The mast of a parcel positioner, 150 a year, stands on a foot block and carries a head block, 1,680 mm apart, both 120 mm square. A 15 kg payload climbs it at 1 m/s; an emergency stop bends its foot front to rear with 1.0 kN m. From the section's centre, front negative: a size 20 rail seats at −4, facing forward, with M5 screws every 60. A belt 40 wide runs at −54 and returns at +10. A carriage 96 wide rides inside and reaches the tool through the front. M6 screws join both blocks at ±39 across and ±53 front to rear, and a back plate at ±39, 50, 125 and 200 above the bottom end. Drop-in magnetic switches sit in the left face at −40, adjustable from outside. Two grease nipples must be reached through that face. Low mass is vital.

A 120 mm square hollow extrusion in 6063 puts the metal where bending needs it and forms the slots for nothing. Walls are 2.2 mm. Walls and screw ribs give about 3.5 × 10⁶ mm⁴, so 1.0 kN m makes some 17 MPa.

The front slot, 42 wide, lets the belt nearly close it against dust. An open section would twist, so a web behind the rail closes three cells; the returning belt runs in the middle one. Under the rail the web thickens to 7 mm for the M5 threads.

The die can't hold a rail straight, so seat and shoulder keep 0.5 mm of stock and are milled. Four ribs, 12 wide, take the end screws. They are cored only 3 mm, so a drill jig places the threads, and two 9 mm centring rings at each end locate the blocks. A T-slot holds the switches, and a dovetail beside it the top one's lead.

CAD program (CadQuery, mm):

```python
"""Column profile."""

import math
import cadquery as cq

UP = (0, 0, 1)
DOWN = (0, 0, -1)
LEFT = (-1, 0, 0)
REAR = (0, 1, 0)
FRONT = (0, -1, 0)
BOTH = (-1, 1)
PITCH = {3: 0.5, 4: 0.7, 5: 0.8, 6: 1, 8: 1.25}
CORE = {3: 2.5, 4: 3.3, 5: 4.2, 6: 5, 8: 6.8}
RUN_OUT = 3  # pitches drilled below a blind thread
REAM_STOCK, JIG_DRILL_POINT = 0.2, 118
CENTRING_D = 9
CENTRING_DEPTH = 2.1
SMALL_LEAD_IN = 0.3


class Holes:
    """Like holes in one face: kind, screw size or diameter, mouths, the face's normal, depth."""

    def __init__(self, kind, size, at, out, depth):
        self.kind = kind
        self.size = size
        self.at = at
        self.out = out
        self.depth = depth


def four(a, b):
    return [(i * a, j * b) for i, j in ((-1, -1), (1, -1), (1, 1), (-1, 1))]


def mirrored(half):
    """The outline whose right half is given, from the bottom up. A third number rounds a corner."""
    return half + [(-c[0], *c[1:]) for c in reversed(half)]


RAIL_W = 20
RAIL_PITCH = 60
SEAT_STOCK = 0.5  # left in the die on the rail's seat and shoulder, which are then milled
Z_BLOCK = (57.3, 31.9)
Z_NIPPLE_AT = sum(Z_BLOCK) / 4
NIPPLE_Z = 23.5
GREASE_HOLE = 8
BELT_W = 40
BLOCK_SIDE = 120  # across the column, its foot block and its head block
HALF = BLOCK_SIDE / 2
T_SLOT_MOUTH, T_SLOT_W, T_SLOT_LIP, T_SLOT_DEPTH = 5.2, 6.6, 2, 5  # the T-slot of air cylinders, for their drop-in switches
SADDLE_TOP = 80


def rail_holes(count):
    return [(k - (count - 1) / 2) * RAIL_PITCH for k in range(count)]


ADAPTER_T = 15
FOOT_H = 90
COLUMN_L = 1680
CORNER_R = 2
FOOT_Z = SADDLE_TOP + ADAPTER_T
COLUMN_Z = FOOT_Z + FOOT_H
SLIDER_Z = 1235
SLOT_HALF = BELT_W / 2 + 1
COLUMN_WALL, LIP_Y, WEB_Y, Z_SEAT_Y, Z_SEAT_T, Z_BOSS_W, Z_SHOULDER_H, Z_SEAT_PLAY = 2.2, -52, -3, -4, 7, 12, 3, 0.3
PORT_X, PORT_Y, PORT_W, PORT_R, STRUT_X = 39, 53, 12, 5, 24  # screw ribs and struts
PORT_CORE = 3  # the ribs are cored 1 a side under the tap drill, so threads and ring seats take their places from one jig's bushes and not from the die
T_SLOT_Y, DUCT_Y, DUCT_W, DUCT_MOUTH, DUCT_H = -40, -12, 4, 2.7, 3.5  # in the left face: the switches' slot, and a dovetail into which the top one's lead is pressed
INNER, PORT_FACE, WEB_BACK, Z_RAW_DATUM = HALF - COLUMN_WALL, PORT_Y - PORT_W / 2, WEB_Y + COLUMN_WALL, RAIL_W / 2 - SEAT_STOCK
PORT_IN, PORT_OUT, SEAT_HALF = PORT_X - PORT_W / 2, PORT_X + PORT_W / 2, RAIL_W / 2 + Z_SEAT_PLAY + COLUMN_WALL
Z_SEAT = (-RAIL_W / 2 - Z_SEAT_PLAY, RAIL_W / 2)  # as milled; the rail is pushed against its right shoulder


def backing(y, width, depth):
    """The inside of the column's wall, where it steps round a groove."""
    half, x = width / 2 + COLUMN_WALL, INNER - depth
    return [(INNER, y + half, 1), (x, y + half, 1), (x, y - half, 1), (INNER, y - half, 1)]


def column_half(inside=(), outside=()):
    """From the rail's seat round the front to the rear corner, with what the side wall has inside and outside."""
    return [(Z_RAW_DATUM, Z_SEAT_Y - SEAT_STOCK, 0.4), (Z_RAW_DATUM, Z_SEAT_Y - Z_SHOULDER_H, 0.4), (SEAT_HALF, Z_SEAT_Y - Z_SHOULDER_H, 0.5), (SEAT_HALF, WEB_Y, 1),
            (INNER, WEB_Y, 1), *inside, (INNER, -INNER, 1), (PORT_OUT, -INNER, 1), (PORT_OUT, -PORT_FACE, PORT_R), (PORT_IN, -PORT_FACE, PORT_R), (PORT_IN, -INNER, 1),
            (SLOT_HALF + COLUMN_WALL, -INNER, 1), (SLOT_HALF + COLUMN_WALL, LIP_Y, 1), (SLOT_HALF, LIP_Y, 1), (SLOT_HALF, -HALF, 1),
            (HALF, -HALF, CORNER_R), *outside, (HALF, HALF, CORNER_R)]


def groove(y, flank):
    """A groove in the side wall, from one flank's corners: depth, width, radius."""
    return [(HALF - depth, y + s * width / 2, r) for s in BOTH for depth, width, r in flank[::-s]]


T_SLOT = groove(T_SLOT_Y, [(0, T_SLOT_MOUTH, 0.4), (T_SLOT_LIP, T_SLOT_MOUTH, 0.3), (T_SLOT_LIP, T_SLOT_W, 0.3), (T_SLOT_DEPTH, T_SLOT_W, 0.4)])
DUCT = groove(DUCT_Y, [(0, DUCT_MOUTH, 0.5), (DUCT_H, DUCT_W, 0.5)])
LEFT_HALF = column_half(backing(DUCT_Y, DUCT_W, DUCT_H) + backing(T_SLOT_Y, T_SLOT_W, T_SLOT_DEPTH), T_SLOT + DUCT)
COLUMN_SECTION = column_half() + mirrored(LEFT_HALF)[len(LEFT_HALF):]
BELT_VOID = mirrored([(Z_BOSS_W / 2, Z_SEAT_Y + Z_SEAT_T, 1), (Z_BOSS_W / 2, WEB_BACK, 1), (STRUT_X, WEB_BACK, 1), (PORT_IN, PORT_FACE, 2), (PORT_IN, INNER, 1)])
SIDE_VOID = [(STRUT_X + COLUMN_WALL, WEB_BACK, 1), (INNER, WEB_BACK, 1), (INNER, INNER, 1), (PORT_OUT, INNER, 1), (PORT_OUT, PORT_FACE, PORT_R), (PORT_IN + COLUMN_WALL, PORT_FACE, 1)]
COLUMN_VOIDS = [BELT_VOID, SIDE_VOID, mirrored(SIDE_VOID)[len(SIDE_VOID):]]
PORTS = four(PORT_X, PORT_Y)
COLUMN_RING_SEATS = [
    Holes("reamed to the point", CENTRING_D, [(x, y, z) for x, y in PORTS[::2]], out, CENTRING_DEPTH)
    for z, out in ((0, DOWN), (COLUMN_L, UP))]
Z_RAIL_HOLES = 28
Z_BLOCKS = (-29, 29)
Z_NIPPLES = [x - math.copysign(Z_NIPPLE_AT, x) for x in Z_BLOCKS]
COLUMN_TIES = [(s * PORT_X, z) for z in (140, 215, 290) for s in BOTH]
COLUMN_RAIL_THREADS = Holes("tapped through", 5, [(0, Z_SEAT_Y, COLUMN_L / 2 + z) for z in rail_holes(Z_RAIL_HOLES)], FRONT, Z_SEAT_T)
COLUMN_HOLES = [
    COLUMN_RAIL_THREADS,
    *COLUMN_RING_SEATS,
    Holes("tapped", 6, [(x, y, 0) for x, y in PORTS], DOWN, 20),
    Holes("tapped", 6, [(x, y, COLUMN_L) for x, y in PORTS], UP, 20),
    Holes("tapped through", 6, [(x, HALF, z - FOOT_H) for x, z in COLUMN_TIES], REAR, HALF - PORT_FACE),
    Holes("drilled", GREASE_HOLE, [(-HALF, Z_SEAT_Y - NIPPLE_Z, SLIDER_Z + z - COLUMN_Z) for z in Z_NIPPLES], LEFT, COLUMN_WALL),
]


def outline(corners):
    """A closed wire through an outline's rounded corners."""
    arcs = []
    for i, (x, y, r) in enumerate(corners):
        corner = cq.Vector(x, y)
        back = (cq.Vector(*corners[i - 1][:2]) - corner).normalized()
        ahead = (cq.Vector(*corners[(i + 1) % len(corners)][:2]) - corner).normalized()
        half = back.getAngle(ahead) / 2
        reach = r / math.tan(half)
        middle = corner + (back + ahead).normalized() * (r / math.sin(half) - r)
        arcs.append((corner + back * reach, middle, corner + ahead * reach))
    wire = cq.Workplane("XY").moveTo(arcs[-1][2].x, arcs[-1][2].y)
    for start, middle, end in arcs:
        wire = wire.lineTo(start.x, start.y).threePointArc(middle, end)
    return wire.close()


def cutter(kind, size, depth):
    """What one hole takes away, hanging from the origin."""
    r = size / 2
    if kind == "tapped":
        core, bottom = CORE[size] / 2, -depth - RUN_OUT * PITCH[size]
        profile = [(0, 0), (r, 0), (r, -depth), (core, -depth), (core, bottom), (0, bottom)]
    elif kind == "reamed to the point":
        drilled = (size - REAM_STOCK) / 2
        point = drilled / math.tan(math.radians(JIG_DRILL_POINT / 2))
        profile = [(0, 0), (r + SMALL_LEAD_IN, 0), (r, -SMALL_LEAD_IN), (r, -depth), (drilled, -depth), (0, -depth - point)]
    else:
        profile = [(0, 0), (r, 0), (r, -depth), (0, -depth)]
    return cq.Workplane("XZ").polyline(profile).close().revolve(360, (0, 0), (0, 1)).val()


def cut(body, *patterns):
    """Cuts patterns of holes into a body."""
    for holes in patterns:
        tool = cutter(holes.kind, holes.size, holes.depth)
        tools = [tool.moved(cq.Plane(origin=p, normal=holes.out).location) for p in holes.at]
        body = body.cut(cq.Compound.makeCompound(tools))
    return body


column = outline(COLUMN_SECTION).extrude(COLUMN_L)
for void in COLUMN_VOIDS:
    column = column.cut(outline(void).extrude(COLUMN_L))
column = column.cut(cq.Workplane("XY").pushPoints(PORTS).circle(PORT_CORE / 2).extrude(COLUMN_L))
column = column.cut(
    cq.Workplane("XY")
    .box(Z_SEAT[1] - Z_SEAT[0], Z_SHOULDER_H, COLUMN_L, centered=False)
    .translate((Z_SEAT[0], Z_SEAT_Y - Z_SHOULDER_H, 0))
)  # seat and shoulders, milled
column = cut(column, *COLUMN_HOLES)

result = column
```
